The controller of a classroom rangefinder is a bare circuit board that needs a carrier. 10,000 are needed a year.

Datum: centre of the short beam that supports it; y along that beam, x across, z up, in mm.
- The beam is 112 long, 24 wide and 8 high. Each end has M4 threads at x ±8, z 0. Screw heads on its top reach z 6.8.
- The board is 68 (x) by 104 (y) by 1.6, with leads up to 2 below it. It must go in and come out without screws.
- Sockets open over the board's edge: on the -x side from y -46 to 44, on the +x side from y 32 to 44. Nothing may stand above the board's top face there.
- Neighbours leave x -55 to 65 free; y is free to ±70.
- Pupils press the switch and buttons with 8 N.

A moulding in ABS can carry the board, cover the beam's screws and provide the snaps in one piece.

A deck at z 18, with a 1.8 mm wall, clears the screw heads. A tab at each end comes down over the beam's end, with holes for the M4 screws at x ±8. Ribs on the deck hold the board at z 21.4, so its leads have 3.4 mm. Some stand inside the board's area, so a press doesn't bend it. A rim surrounds the board and drops just below its top face at the sockets.

Four hooks hold the board, each 1.4 thick with a 0.7 mm bite. Rooted on the deck, a hook would be only 5.2 mm long and strain by 1.5 x 1.4 x 0.7 / 5.2² = 5%, which is too much for ABS. I sink each root into a well at z 13.2. The hook is then 10 mm long and the strain 1.5%.

Openings beside the hooks let the mould's steel form the barbs without slides. Only the tabs' holes need slides, one at each end.

The model, in CadQuery:

```python
"""Tray."""

import math
import cadquery as cq

PITCH = 8
HOLE = 4.2  # clears M4
CROSS_L = 112
WALL, RIB, SEAM, DRAFT = 1.8, 1.2, 0.1, 1
TRAY_X, TRAY_Y, TRAY_WAIST, TRAY_EAR_Y, TRAY_NOSE_X, TRAY_NOSE_Y = 46.5, 58.5, 41, 38, 35, 53
SKIRT_Z, SKIRT_LEAN, ARCH_Z, DECK_Z, RIM_Z = 6.5, 2.4, 13, 18, 23.5
SHOULDER_X, SHOULDER_SLOPE = 36.2, 20  # the deck falls away beside the rim
TAB_W, TAB_TIP_W, TAB_Z, TAB_BLEND = 38, 24, -4.4, 5
HOOK_X, HOOK_W, HOOK_T, HOOK_GAP, HOOK_BITE, HOOK_H, HOOK_ROOT = 24, 5, 1.4, 1.7, 0.7, 2, 13.2
LEDGE_Y, LEDGE_L, BOARD_PLAY = (-46, -25.5, 1.2, 31, 46), 2.2, 0.25
BOARD_T = 1.6
MAIN_W, MAIN_L, MAIN_Z, BOARD_R = 68, 104, 21.4, 1.5
USB_W = 12
USB_AT = (-35, -33.6)
INLET_AT, SWITCH_AT = (35, 38), (-31, 38)
SIDES = (-1, 1)


def tan(degrees):
    return math.tan(math.radians(degrees))


def block(x, y, z):
    """A box between the limits x, y and z."""
    x, y, z = sorted(x), sorted(y), sorted(z)
    return cq.Workplane("XY").box(x[1] - x[0], y[1] - y[0], z[1] - z[0], centered=False).translate((x[0], y[0], z[0]))


def rib(x, y, root, tip, draft=DRAFT / 2):
    """A drafted box that has the limits x and y at its tip and thickens toward its root."""
    grow = abs(tip - root) * tan(draft)
    return (
        cq.Workplane("XY", origin=(sum(x) / 2, sum(y) / 2, root))
        .rect(abs(x[1] - x[0]) + 2 * grow, abs(y[1] - y[0]) + 2 * grow)
        .extrude(tip - root, taper=draft)
    )


def mirrored(half):
    """The corners of an outline that is symmetric about its second axis, counter-clockwise."""
    return [*half, *[(-u, v) for u, v in reversed(half)]]


def tray_plan(inset):
    half = [(TRAY_NOSE_X, -TRAY_Y), (TRAY_X, -TRAY_NOSE_Y), (TRAY_X, -TRAY_EAR_Y), (TRAY_WAIST, -TRAY_EAR_Y + 3)]
    half += [(x, -y) for x, y in reversed(half)]
    plan = cq.Wire.makePolygon([(x, y, 0) for x, y in mirrored(half)], close=True)
    if inset:
        plan = plan.offset2D(-inset, "intersection")[0]
    corners = [v for v in plan.Vertices() if abs(v.Y) > TRAY_EAR_Y + 6]
    return cq.Sketch().face(plan.fillet2D(7 - inset, corners))


def tray_form(inset=0):
    """The skirt's outside, or with an inset the room under the deck."""
    height = DECK_Z - SKIRT_Z
    crease, edge = (SHOULDER_X - inset * tan(SHOULDER_SLOPE / 2), DECK_Z - inset), TRAY_X + 1
    shoulders = (
        cq.Workplane("XZ")
        .polyline(mirrored([(edge, 0), (edge, crease[1] - (edge - crease[0]) * tan(SHOULDER_SLOPE)), crease]))
        .close()
        .extrude(2 * TRAY_Y, both=True)
    )
    return (
        cq.Workplane("XY", origin=(0, 0, SKIRT_Z))
        .placeSketch(tray_plan(inset))
        .extrude(height - inset, taper=math.degrees(math.atan(SKIRT_LEAN / height)))
        .intersect(shoulders)
    )


def hook_places():
    return [(sx * HOOK_X, sy) for sx in SIDES for sy in SIDES]


def hook_window(x, side):
    """The way for the steel that forms the underside of a hook's barb."""
    face = MAIN_L / 2 + BOARD_PLAY
    return rib((x - HOOK_W / 2 - SEAM, x + HOOK_W / 2 + SEAM), (side * (face - 1.8), side * face), HOOK_ROOT - WALL, MAIN_Z + BOARD_T + BOARD_PLAY)


def hook_well(x, side, wall=0):
    """The well in the deck that gives a hook its length, or with a wall the cup round it."""
    face, half = MAIN_L / 2 + BOARD_PLAY, HOOK_W / 2 + HOOK_GAP + wall
    back = TRAY_Y if wall else face + HOOK_T + RIB
    return rib((x - half, x + half), (side * (face - 3.2 - wall), side * back), DECK_Z + (-0.5 if wall else 0), HOOK_ROOT - wall)


def tab_holes(side, length=2 * WALL):
    return (
        cq.Workplane("XZ", origin=(0, side * (CROSS_L / 2 - 0.2), 0))
        .pushPoints([(k * PITCH, 0) for k in (-1, 0, 1)])
        .circle(HOLE / 2)
        .extrude(-side * length)
    )


def rim_form(width, length, radius, draft):
    """A drafted block with rounded corners that stands on the deck."""
    plan = cq.Sketch().rect(width, length).vertices().fillet(radius)
    return cq.Workplane("XY", origin=(0, 0, DECK_Z)).placeSketch(plan).extrude(RIM_Z - DECK_Z, taper=draft)


def make_tray():
    half_w, half_l = MAIN_W / 2 + BOARD_PLAY, MAIN_L / 2 + BOARD_PLAY
    barb_z = MAIN_Z + BOARD_T + BOARD_PLAY
    lean = (SKIRT_Z - TAB_Z) * tan(DRAFT / 2)

    outline = (
        cq.Workplane("XZ")
        .polyline(mirrored([(TAB_TIP_W / 2, TAB_Z), (TAB_W / 2, SKIRT_Z), (TAB_W / 2 + TAB_BLEND, SKIRT_Z), (TAB_W / 2 + TAB_BLEND + 0.2, ARCH_Z)]))
        .close()
        .extrude(-2 * TRAY_Y)
    )
    outline = outline.edges("|Y").filter(lambda e: abs(abs(e.Center().x) - TAB_W / 2) < 0.01).fillet(TAB_BLEND)
    outline = outline.edges("|Y and <Z").fillet(3)
    tab = (
        cq.Workplane("YZ")
        .polyline([(CROSS_L / 2 + lean, TAB_Z + 1), (CROSS_L / 2 + lean + 0.5, TAB_Z), (TRAY_Y - lean, TAB_Z),
                   (TRAY_Y, SKIRT_Z), (TRAY_Y - 1.5, ARCH_Z - 1), (CROSS_L / 2 - 0.6 * lean, ARCH_Z - 1)])
        .close()
        .extrude(TAB_W, both=True)
        .intersect(outline)
    )

    rim = rim_form(2 * (half_w + WALL), 2 * (half_l + WALL), BOARD_R + WALL, DRAFT)
    rim = rim.cut(rim_form(2 * half_w, 2 * half_l, BOARD_R, -DRAFT))
    for x, s in hook_places():
        rim = rim.cut(rib((x - HOOK_W / 2 - HOOK_GAP - SEAM, x + HOOK_W / 2 + HOOK_GAP + SEAM), (s * (half_l - 1), s * TRAY_Y), RIM_Z, DECK_Z, DRAFT))
    # Lowered under the mouths of the sockets
    rim = rim.cut(block((-TRAY_X, -half_w + 0.5), (USB_AT[1] - USB_W, SWITCH_AT[1] + 6), (MAIN_Z + BOARD_T - SEAM, RIM_Z)))
    rim = rim.cut(block((half_w - 0.5, TRAY_X), (INLET_AT[1] - 6, INLET_AT[1] + 6), (MAIN_Z + BOARD_T - SEAM, RIM_Z)))

    part = (
        tray_form()
        .cut(tray_form(WALL))
        .cut(rib((-2 * TRAY_X, 2 * TRAY_X), (-TRAY_EAR_Y + 4, TRAY_EAR_Y - 4), SKIRT_Z, ARCH_Z, 10))
        .union(tab)
        .union(tab.rotate((0, 0, 0), (0, 0, 1), 180))
        .union(rim)
    )
    for s in SIDES:
        part = part.cut(tab_holes(s))
        for y in LEDGE_Y:
            part = part.union(rib((s * (half_w - LEDGE_L), s * (half_w + 0.5)), (y - RIB / 2, y + RIB / 2), DECK_Z - 0.5, MAIN_Z))
        for y in (-TRAY_EAR_Y + 4, 0, TRAY_EAR_Y - 4):
            part = part.union(rib((s * PITCH - 2, s * PITCH + 2), (y - RIB / 2, y + RIB / 2), DECK_Z - 0.5, MAIN_Z))
    for x, s in hook_places():
        tip = MAIN_L / 2 - HOOK_BITE
        part = part.union(hook_well(x, s, RIB).intersect(tray_form(WALL / 2)))
        part = part.cut(hook_well(x, s))
        profile = [(half_l, HOOK_ROOT), (half_l + HOOK_T + 4 * SEAM, HOOK_ROOT), (half_l + HOOK_T + SEAM, HOOK_ROOT + 0.5), (half_l + HOOK_T - SEAM, barb_z + HOOK_H),
                   (half_l + 0.2, barb_z + HOOK_H), (tip, barb_z + 0.3), (tip, barb_z), (half_l, barb_z)]
        hook = (
            cq.Workplane("YZ", origin=(x, 0, 0))
            .polyline([(s * u, v) for u, v in profile])
            .close()
            .extrude(HOOK_W / 2, both=True)
        )
        part = part.union(hook).cut(hook_window(x, s))
    return part


result = make_tray()
```
